Design the sprung contact by which a dock charges a robotic mower that backs in beneath it. Sizes in mm.

- It hangs under a flat plastic shelf. Datum: a locating peg, 3.9 across and 1.5 long, on the shelf's underside. An M4 screw goes through the shelf at x 10. x points toward the arriving mower.
- The parked mower's plate is 34 wide, centred on y = 0, and runs from x 43 to 67. It rises 10 degrees toward +x, and lies 7.5 below the shelf at x 46.5.
- The mower arrives moving toward -x. The leading edge of its slope passes 9.7 below the shelf.
- Contact force 2 to 6 N; 1.5 A at 29.4 V.
- Damp outdoor air, several dockings a day.
- 40,000 a year.

Phosphor bronze is springy and conducts well, and a progressive die makes the whole piece from strip; nickel plating keeps the contact clean. The strip is 14 mm wide and 0.4 mm thick, so 10 mm of sideways error still leaves it wholly on the plate.

A flat root of 24 mm has one hole for the peg and one for the screw, which stops it turning. From there the leaf drops at 15 degrees for 27 mm, then turns up by 45 degrees on a 3 mm radius. That round bend slides on the plate, and the raised 8 mm toe rides up the arriving slope.

This is the working shape. The die bends the leaf 8 degrees further, about 3.9 mm at the contact. The force is 3 × 110,000 × 0.075 × 3.9 / 28.5³ = 4.2 N, and the stress at the bend about 320 MPa, which hard strip bears. The toe's length comes from the free shape, in which one degree too much bend lowers its tip by 0.6 mm. A 5 mm toe would clear the slope's edge by only about 0.3 mm, so the arriving mower could catch it. At 8 mm the free tip is 1.1 mm higher and clears the edge by about 1.4 mm, which leaves room for two degrees too much. The bend angle still needs checking.

The model, in FreeCAD:

```python
"""Dock contact."""

import FreeCAD as App
import Part
from FreeCAD import Vector

CLEAR = 4.3
CONTACT_WIDTH = 14
CONTACT_SHEET = 0.4
CONTACT_RADIUS = 3
CONTACT_RUNS, CONTACT_BENDS = (24, 27.2, 8), (-15, 45)  # root, leaf and toe; the toe's length keeps its free tip above the arriving slope's edge


def bore(x, y, d, z0, z1):
    return Part.makeCylinder(d / 2, z1 - z0, Vector(x, y, z0))


def turn(v, angle):
    """Turn v in the XZ plane (degrees, up is positive)."""
    return App.Rotation(Vector(0, -1, 0), angle).multVec(v)


def strip(runs, bends, sheet, radius, y0, y1, start=(0, 0), heading=0):
    """Bent sheet: straight runs and the bends between them (degrees, up is positive); start is on its underside."""
    point, way, under, over = Vector(start[0], y0, start[1]), turn(Vector(1, 0, 0), heading), [], []
    first = [point, point + turn(way, 90) * sheet]
    for k, run in enumerate(runs):
        normal = turn(way, 90)
        end = point + way * run
        under.append(Part.LineSegment(point, end).toShape())
        over.append(Part.LineSegment(point + normal * sheet, end + normal * sheet).toShape())
        point = end
        if k < len(bends):
            centre = point + normal * (radius + sheet if bends[k] > 0 else -radius)
            lower = [centre + turn(point - centre, bends[k] * t) for t in (0, 0.5, 1)]
            upper = [centre + turn(point + normal * sheet - centre, bends[k] * t) for t in (0, 0.5, 1)]
            under.append(Part.Arc(*lower).toShape())
            over.append(Part.Arc(*upper).toShape())
            point, way = lower[-1], turn(way, bends[k])
    last = [point, point + turn(way, 90) * sheet]
    ends = [Part.LineSegment(*first).toShape(), Part.LineSegment(*last).toShape()]
    profile = Part.Wire(Part.sortEdges(under + over + ends)[0])
    return Part.Face(profile).extrude(Vector(0, y1 - y0, 0))


CONTACT_SCREW, CONTACT_PEG = 16, 6  # from the strip's root


def make_dock_contact():
    """A leaf, drawn as it sits sprung on a charging plate. The origin is the root's end, on the underside: the peg is at x 6, the shelf at z 0.4."""
    contact = strip(CONTACT_RUNS, CONTACT_BENDS, CONTACT_SHEET, CONTACT_RADIUS, -CONTACT_WIDTH / 2, CONTACT_WIDTH / 2)
    return contact.cut([bore(CONTACT_PEG, 0, 4, 0, 1), bore(CONTACT_SCREW, 0, CLEAR, 0, 1)])


result = make_dock_contact()
Part.show(result)
```
